Needed: a folding blade for a two-bladed, 500 mm drone propeller that turns clockwise seen from above. Two blades together lift 29 N at 4,400 rpm, and most flying is done near 3,000 rpm.

Take the pivot as datum. It is a 4 mm steel shoulder, 22 mm from the rotor's axis. The root lies flat on the hub, in a gap of 5.6 mm that also holds a 1 mm washer, 12 mm across, on top. A rubber ring of 1.5 mm cord sits round the shoulder under the washer. It should be squeezed by about a fifth, to press the root on the hub and give light friction. The root must never be clamped, even when damp has swollen it. The hub's centre block begins 10 mm inboard of the pivot and is 14 mm wide; the blade folds past 90 degrees beside it.

Blades are matched in pairs by weight. 600 a year, -15 to 50 °C.

A twisted aerofoil that must repeat in shape and weight 600 times a year suits injection moulding. Nylon with 30% glass gives it stiffness.

The blade reaches 228 mm from the pivot, since 250 - 22 = 228. Its chord is widest, 41 mm, between 54 and 78 mm out. Pitch peaks at 19 degrees there and falls to 8 degrees near the tip, as the speed rises. Thickness tapers from 3.8 mm at the neck to 1.1 mm, with 0.8 mm edges that the mould can fill.

The root is 4.3 mm thick, so 0.3 mm stays free under the washer. A recess 0.9 mm deep leaves the ring 1.2 mm, a fifth less than its cord. At 18 g the blade pulls 440 N. Across the bored root that is 440 / 35 mm² = 13 MPa; bending at the neck is still to be tested. A small flat on the root's inboard end is where the gate is cut off.

CAD program (CadQuery, mm):

```python
"""Propeller blade CW."""

import math
import cadquery as cq

ROOT_R, ROOT_T, ROOT_L, ROOT_BORE, GATE_FLAT = 6.5, 4.3, 14, 4.2, 0.4
RING_SEAT_D = 7.6
RING_SEAT = 0.9
EDGE_T = 0.8  # land at the leading and the trailing edge
BLADE_ROWS = [(11, 5.6, -5.6, 0, 3.8, 0, 0), (17, 6.2, -6.4, 4, 3.8, 0, 0), (24, 7.5, -11.5, 11, 3.6, 0.2, 0.2), (32, 9.5, -20, 16, 3.3, 0.7, 0.5),
              (41, 11.5, -26, 18, 3.1, 1.2, 1), (54, 14, -27, 19, 2.9, 1.4, 1), (78, 17, -24, 17, 2.6, 1.5, 0.8), (110, 18.5, -19, 14, 2.3, 1.4, 0.4),
              (145, 16.5, -14.5, 12, 2, 1.1, -0.3), (180, 14, -11, 10, 1.7, 0.9, -1.2), (205, 12, -8.5, 9, 1.5, 0.7, -2), (219, 10.5, -7.5, 8, 1.3, 0.6, -2),
              (225, 9.5, -7.5, 5, 1.2, 0.4, -0.8), (228, 7.5, -8, 2, 1.1, 0.2, 1)]  # the tip is turned up


def aerofoil(row, side):
    """Points from the leading to the trailing edge of a section's upper (1) or lower (-1) face, or of its mean line (0)."""
    x, lead, trail, pitch, thick, camber, rise = row
    points = []
    for t in (0, 0.04, 0.14, 0.32, 0.55, 0.8, 1):
        y = lead + (trail - lead) * t
        half = EDGE_T / 2 + (thick - EDGE_T) / 2 * 2.6 * math.sqrt(t) * (1 - t)
        points.append((y, rise + y * math.tan(math.radians(pitch)) + 4 * camber * t * (1 - t) + side * half))
    return points


def make_blade_ccw():
    sections = []
    for row in BLADE_ROWS:
        upper, lower = (aerofoil(row, side) for side in (1, -1))
        section = (
            cq.Workplane("YZ", origin=(row[0], 0, 0))
            .spline(upper)
            .lineTo(*lower[-1])
            .spline(lower[::-1])
            .close()
        )
        sections.append(section.val())
    aerofoils = cq.Workplane(obj=cq.Solid.makeLoft(sections))

    gate = cq.Workplane("XY", origin=(GATE_FLAT - ROOT_R - ROOT_L / 2, 0, 0)).box(ROOT_L, 2 * ROOT_R, 2 * ROOT_T)
    root = (
        cq.Workplane("XY")
        .circle(ROOT_R)
        .extrude(ROOT_T / 2, both=True)
        .union(cq.Workplane("XY").box(ROOT_L, 2 * ROOT_R, ROOT_T, centered=(False, True, True)))
        .cut(gate)  # where the gate is cut
        .faces(">Z")
        .workplane(origin=(0, 0, 0))
        .cboreHole(ROOT_BORE, RING_SEAT_D, RING_SEAT)
    )
    return root.union(aerofoils)


result = make_blade_ccw().mirror("XZ")
```
